Between a servo motor's housing and its rear cover, one piece must carry the rear bearing (890 N radially) and the brake (10.4 N m), and let plugs 11.7 mm thick pass at the bottom. From the housing's rear face, with angles anticlockwise from x as seen from the rear: the housing has a 106 H7 bore, M5 threads at (±54, ±31.5) and a 3 mm dowel at (0, −56.3); the bearing's steel sleeve, 47.08 × 14 mm, lies 22.5 to 8.5 mm ahead, with a 41.5 mm wave spring behind the sliding bearing; the brake, 86 mm across with a 34 × 2 mm pilot, seats 6 mm ahead on three M4 screws on a 76 mm circle at 90, 210 and 330°. The cover starts 12 mm behind, with a 110 H7 bore 6.5 deep, M4 screws at (±28.5, ±51.5) and a dowel hole at (22, −56); windings, open to 64 mm, end 12.6 mm ahead at the bottom and 16.6 elsewhere; O-rings of 1.5 mm cord seal the joints to housing and cover; 5,000 a year.

Three neighbours have to be centred from one piece, so all its round seats are turned on a casting. A380 die casting gives the web, bosses and window without milling.

The front spigot is 11 mm long and the rear one 5.5, each with an O-ring groove. The web is only 5 mm thick under the brake, so its M4 threads run on into bosses that reach 14 mm ahead, which gives 8 mm of thread. The bearing hub reaches forward through the opening in the windings.

The bearing must slide in its sleeve. Pressed hard beside the stiff web, the sleeve would close on it there, so the last 5.5 mm of the 47 mm seat is relieved by 0.3 mm. The floor behind it backs the wave spring.

The window is a curved slot on a 41 mm radius, 13 mm wide at its narrowest, so the plugs pass before the brake goes on. The M5 heads sink into notches 6 mm deep, clear of the rear cover.

CAD program (CadQuery, mm):

```python
"""Rear shield."""

import math
import cadquery as cq

FRAME = 120
RIB_R, RIB_XY, TUBE_R, COVE_R = 8, (29, 52), 59.5, 10
SHIELD_AT = 117
REAR_AT = 129
SHIELD_L = REAR_AT - SHIELD_AT
TIE_XY = (31.5, 54)
NOTCH_W = 10
DOWEL_D = 3
DOWEL_DEPTH = 5.5
DOWEL_PLAY = 0.1
DOWEL_XY, REAR_DOWEL_XY = (0, -56.3), (22, -56)
STOCK, DRAFT, CORE_DRAFT, PIN_DRAFT, CAST_R = 0.7, 1, 2.5, 1.5, 1.5  # die castings: machining stock, drafts, inside corners
RIM_CORE_R = 56.2
RIM_CORE_W = 3.4
RIM_CORE_DEPTH = 8
SHIELD_CORE_SPANS = ((-21, -5), (5, 21), (36, 54))  # degrees from the middle of a side
LEAD_IN = 0.5
SPIGOT_PLAY = 0.02
CORD_GROOVE_W = 2
CORD_GROOVE_DEPTH = 1.2
CORD_LAND = 1.5
CLEAR = {3: 3.4, 4: 4.5, 5: 5.5, 6: 6.6}
DRILL_POINT = 140
REAR_BEARING, REAR_BEARING_AT = (20, 42, 12, 27), 94.5  # 6004
WAVE_H = 2
LINER_D = 47
LINER_L = 14
LINER_RELIEF_W, LINER_RELIEF_RAMP = 5.5, 1  # the seat's foot is relieved: the shield's stiff web and floor stand clear of the liner, so that the bearing slides in it
STATOR_D = 106
RELIEF_DEPTH = 0.3
SHIELD_NOTCH_DEPTH, SHIELD_NOTCH_SLANT = 6, 30
SHIELD_SPIGOT_L, SHIELD_WEB, SHIELD_ROOM_D, SHIELD_HUB_D = 11, 4, 99, 56
REAR_SPIGOT_D, REAR_SPIGOT_L = 110, 5.5
BOSS_D, BRAKE_BOSS_H = 9, 3
WINDOW_R, WINDOW_W, SHIELD_WINDOW = 41, 14, (236, 304)  # 13 wide at its narrowest: the plugs, 11.7 thick, pass with their leads on
BRAKE_AT = 111
BRAKE_D = 86
BRAKE_PILOT_D = 34
BRAKE_PCD = 76
BRAKE_SCREW_ANGLE = 30
REAR_SCREW_XY = (28.5, 51.5)
FAR = 90  # a radius outside every piece


def rise(run, angle):
    return run * math.tan(math.radians(angle))


def polar(radius, angle):
    return radius * math.cos(math.radians(angle)), radius * math.sin(math.radians(angle))


def circle_of(diameter, count, start=0):
    return [polar(diameter / 2, start + 360 * k / count) for k in range(count)]


def four(x, y):
    return [(x, y), (-x, y), (-x, -y), (x, -y)]


REAR_TIES = four(TIE_XY[1], TIE_XY[0])
REAR_NOTCHES = list(zip(REAR_TIES, (SHIELD_NOTCH_SLANT, 180 - SHIELD_NOTCH_SLANT, 180 + SHIELD_NOTCH_SLANT, -SHIELD_NOTCH_SLANT)))
SHIELD_CORES = [(side + a, side + b) for side in (0, 90, 180, 270) for a, b in SHIELD_CORE_SPANS]
REAR_SCREWS = four(*REAR_SCREW_XY)
BRAKE_MOUNTS = circle_of(BRAKE_PCD, 3, BRAKE_SCREW_ANGLE + 60)


def turned(corners):
    """A polygon, as half a section, revolved about Z; a third number rounds its corner."""
    points = [c[:2] for c in corners]
    sketch = cq.Sketch().polygon([*points, points[0]])
    for corner in corners:
        if len(corner) > 2:
            sketch = sketch.reset().vertices(cq.selectors.NearestToPointSelector((*corner[:2], 0))).fillet(corner[2])
    return cq.Workplane("XZ").placeSketch(sketch.reset()).revolve(360, (0, 0, 0), (0, 1, 0))


def frame_outline(z=0, inset=0):
    """The motor's section: a tube, four flat sides and eight screw ribs."""
    near, far = RIB_XY
    side, edge = FRAME / 2 - inset, near + RIB_R - inset
    # the coves' centres, and where the coves meet the tube
    cove_y = near + RIB_R + COVE_R
    cove_x = math.sqrt((TUBE_R + COVE_R) ** 2 - cove_y ** 2)
    scale = (TUBE_R - inset) / (TUBE_R + COVE_R)
    meet_x, meet_y = cove_x * scale, cove_y * scale
    wire = cq.Workplane("XY", origin=(0, 0, z)).moveTo(side, -near)
    for quarter in range(4):
        def at(x, y):
            return ((x, y), (-y, x), (-x, -y), (y, -x))[quarter]

        wire = (
            wire.lineTo(*at(side, near))
            .tangentArcPoint(at(far, edge), relative=False)
            .lineTo(*at(cove_x, edge))
            .tangentArcPoint(at(meet_x, meet_y), relative=False)
            .tangentArcPoint(at(meet_y, meet_x), relative=False)
            .tangentArcPoint(at(edge, cove_x), relative=False)
            .lineTo(*at(edge, far))
            .tangentArcPoint(at(near, side), relative=False)
        )
    return wire.close().val()


def drafted_frame(z0, z1, draft):
    """The body of a casting that narrows from z0 to z1."""
    sections = [frame_outline(z0), frame_outline(z1, rise(abs(z1 - z0), draft))]
    return cq.Workplane(obj=cq.Solid.makeLoft(sections, True))


def discs(places, diameter, z):
    return cq.Workplane("XY", origin=(0, 0, z)).pushPoints(places).circle(diameter / 2)


def notches(places, width, z, length=10):
    """Round-ended slots from each place out through the rim, in the direction given with it."""
    slots = cq.Workplane("XY", origin=(0, 0, z))
    for (x, y), angle in places:
        dx, dy = polar(length / 2, angle)
        slots = slots.moveTo(x + dx, y + dy).slot2D(length + width, width, angle)
    return slots


def curved_slot(span, radius, width, z):
    """A round-ended slot about the axis, from one angle to another."""
    start, end = span
    middle = (start + end) / 2
    inner, outer = radius - width / 2, radius + width / 2
    (x0, y0), (dx0, dy0) = polar(radius, start), polar(width / 2, start - 90)
    (x1, y1), (dx1, dy1) = polar(radius, end), polar(width / 2, end + 90)
    return (
        cq.Workplane("XY", origin=(0, 0, z))
        .moveTo(*polar(outer, start))
        .threePointArc(polar(outer, middle), polar(outer, end))
        .threePointArc((x1 + dx1, y1 + dy1), polar(inner, end))
        .threePointArc(polar(inner, middle), polar(inner, start))
        .threePointArc((x0 + dx0, y0 + dy0), polar(outer, start))
        .close()
        .val()
    )


def drafted_slot(span, radius, width, z, depth, draft):
    """A curved slot that narrows over its depth, which is signed."""
    sections = [curved_slot(span, radius, width, z), curved_slot(span, radius, width - 2 * rise(abs(depth), draft), z + depth)]
    return cq.Workplane(obj=cq.Solid.makeLoft(sections, True))


def boss(height):
    """A cast boss, with its draft and the blend at its foot."""
    half_width = BOSS_D / 2
    foot = half_width + 2 * CAST_R
    return turned([(0, -1), (foot, -1), (foot, 0), (half_width, 0, CAST_R), (half_width - rise(height, CORE_DRAFT), height), (0, height)])


def blind_hole(diameter, depth, pilot, pilot_depth, mouth=0.3):
    """A tapped or reamed hole down from z = 0, with its chamfer, and the drilled pilot and its point below."""
    r, p = diameter / 2, pilot / 2
    step = [(r, -depth), (p, -depth)] if p < r else []
    return turned([(0, 0), (r + mouth, 0), (r, -mouth), *step, (p, -pilot_depth), (0, -pilot_depth - rise(p, 90 - DRILL_POINT / 2))])


def dowel_hole():
    return blind_hole(DOWEL_D, DOWEL_DEPTH, DOWEL_D - 0.1, DOWEL_DEPTH + 1)


def loose_dowel_hole():
    return blind_hole(DOWEL_D + DOWEL_PLAY, DOWEL_DEPTH, DOWEL_D + DOWEL_PLAY, DOWEL_DEPTH)


def from_front(feature, xy, z):
    return feature.rotate((0, 0, 0), (1, 0, 0), 180).translate((*xy, z))


def from_rear(feature, xy, z):
    return feature.translate((*xy, z))


def spigot(bore, foot, length, inner):
    """A spigot for that bore, from its end face (length is signed) over the lead-in to its foot and shoulder."""
    r, way = (bore - SPIGOT_PLAY) / 2, math.copysign(1, length)
    return [(inner, foot + length), (r - LEAD_IN, foot + length), (r, foot + length - way), (r, foot), (FAR, foot)]


def cord_groove(bore, foot, way):
    """The O-ring groove of a spigot: its floor radius and its two flanks."""
    return (bore / 2 - CORD_GROOVE_DEPTH, *sorted(foot + way * z for z in (CORD_LAND, CORD_LAND + CORD_GROOVE_W)))


def groove_ring(groove, open_to):
    floor, z0, z1 = groove
    return turned([(floor, z0), (open_to, z0), (open_to, z1), (floor, z1)])


def beyond(contour, z):
    """What a lathe takes off: all between a contour and the plane at z."""
    return turned([*contour, (contour[-1][0], z), (contour[0][0], z)])


LINER_FLOOR = REAR_BEARING_AT + REAR_BEARING[2] + WAVE_H - SHIELD_AT
SHIELD_HUB_Z, BRAKE_SEAT_Z = LINER_FLOOR - LINER_L, BRAKE_AT - SHIELD_AT
BRAKE_BOSS_Z = -SHIELD_SPIGOT_L - BRAKE_BOSS_H
SHIELD_FRONT = spigot(STATOR_D, 0, -SHIELD_SPIGOT_L, SHIELD_ROOM_D / 2)[1:]
LINER_RELIEF_R, LINER_RELIEF_Z = LINER_D / 2 + RELIEF_DEPTH, LINER_FLOOR - LINER_RELIEF_W
SHIELD_LINER_SEAT = [(SHIELD_HUB_D / 2 + 1, SHIELD_HUB_Z), (LINER_D / 2 + LEAD_IN, SHIELD_HUB_Z), (LINER_D / 2, SHIELD_HUB_Z + LEAD_IN), (LINER_D / 2, LINER_RELIEF_Z),
                     (LINER_RELIEF_R, LINER_RELIEF_Z + LINER_RELIEF_RAMP), (LINER_RELIEF_R, LINER_FLOOR), (BRAKE_PILOT_D / 2, LINER_FLOOR), (BRAKE_PILOT_D / 2, BRAKE_SEAT_Z)]
SHIELD_REAR = spigot(REAR_SPIGOT_D, SHIELD_L, REAR_SPIGOT_L, SHIELD_ROOM_D / 2 - 1)
SHIELD_BRAKE_SEAT = [(BRAKE_D / 2 + 1.5, BRAKE_SEAT_Z), (BRAKE_PILOT_D / 2 + 0.3, BRAKE_SEAT_Z), (BRAKE_PILOT_D / 2, BRAKE_SEAT_Z - 0.3)]
SHIELD_CORDS = cord_groove(STATOR_D, 0, -1), cord_groove(REAR_SPIGOT_D, SHIELD_L, 1)


def shield_rim_core(span):
    """What a blade of the die leaves: drafted, with rounded ends."""
    return drafted_slot(span, RIM_CORE_R, RIM_CORE_W, -STOCK, RIM_CORE_DEPTH, CORE_DRAFT).edges(">Z").fillet(CAST_R / 2)


def shield_casting():
    front, floor, rear = -SHIELD_SPIGOT_L, SHIELD_WEB - SHIELD_SPIGOT_L, SHIELD_L + STOCK
    top, hub_end, pad, land = rear + REAR_SPIGOT_L, SHIELD_HUB_Z - STOCK, BRAKE_SEAT_Z + STOCK, LINER_FLOOR - STOCK
    room, hub = SHIELD_ROOM_D / 2, SHIELD_HUB_D / 2
    casting = drafted_frame(-STOCK, rear, DRAFT).union(
        turned([(0, hub_end), (hub - rise(front - hub_end, CORE_DRAFT), hub_end), (hub, front, CAST_R), (STATOR_D / 2 + STOCK / 2, front),
                (STATOR_D / 2 + STOCK, -STOCK, STOCK), (TUBE_R - 2, -STOCK), (TUBE_R - 2, rear), (REAR_SPIGOT_D / 2 + STOCK, rear, STOCK), (REAR_SPIGOT_D / 2 + STOCK / 2, top), (0, top)])
    )
    for xy in BRAKE_MOUNTS:
        casting = casting.union(from_front(boss(BRAKE_BOSS_H), xy, front))
    # the brake's room with its raised seat, and the cored bearing bore
    casting = casting.cut(
        turned([(0, top), (room + rise(top - floor, PIN_DRAFT), top), (room, floor, CAST_R), (BRAKE_D / 2 + 0.5, floor), (BRAKE_D / 2, pad), (BRAKE_PILOT_D / 2 - STOCK / 2, pad),
                (BRAKE_PILOT_D / 2 - STOCK, land), (LINER_D / 2 - 1.4 * STOCK, land, CAST_R), (LINER_D / 2 - STOCK / 2, hub_end), (0, hub_end)])
    )
    casting = casting.cut(drafted_slot(SHIELD_WINDOW, WINDOW_R, WINDOW_W, pad, front - pad, 2 * CORE_DRAFT))
    for span in SHIELD_CORES:
        casting = casting.cut(shield_rim_core(span))
    return casting


shield = (
    shield_casting()
    .cut(beyond(SHIELD_FRONT, -30))
    .cut(turned([(0, -30), (SHIELD_LINER_SEAT[0][0], -30), *SHIELD_LINER_SEAT, (0, BRAKE_SEAT_Z)]))
    .cut(beyond(SHIELD_REAR, 30))
    .cut(turned([(0, 0), (SHIELD_BRAKE_SEAT[0][0], 0), *SHIELD_BRAKE_SEAT, (0, SHIELD_BRAKE_SEAT[-1][1])]))
)
for groove in SHIELD_CORDS:
    shield = shield.cut(groove_ring(groove, groove[0] + CORD_GROOVE_DEPTH))
shield = (
    shield.cut(notches(REAR_NOTCHES, NOTCH_W, SHIELD_L).extrude(-SHIELD_NOTCH_DEPTH))
    .cut(discs(REAR_TIES, CLEAR[5], 0).extrude(SHIELD_L))
    .cut(discs(REAR_SCREWS, 4, 0).extrude(SHIELD_L))
    .cut(discs(BRAKE_MOUNTS, 4, BRAKE_SEAT_Z).extrude(BRAKE_BOSS_Z - BRAKE_SEAT_Z))
    .cut(from_front(loose_dowel_hole(), DOWEL_XY, 0))
    .cut(from_rear(dowel_hole(), REAR_DOWEL_XY, SHIELD_L))
)

result = shield
```
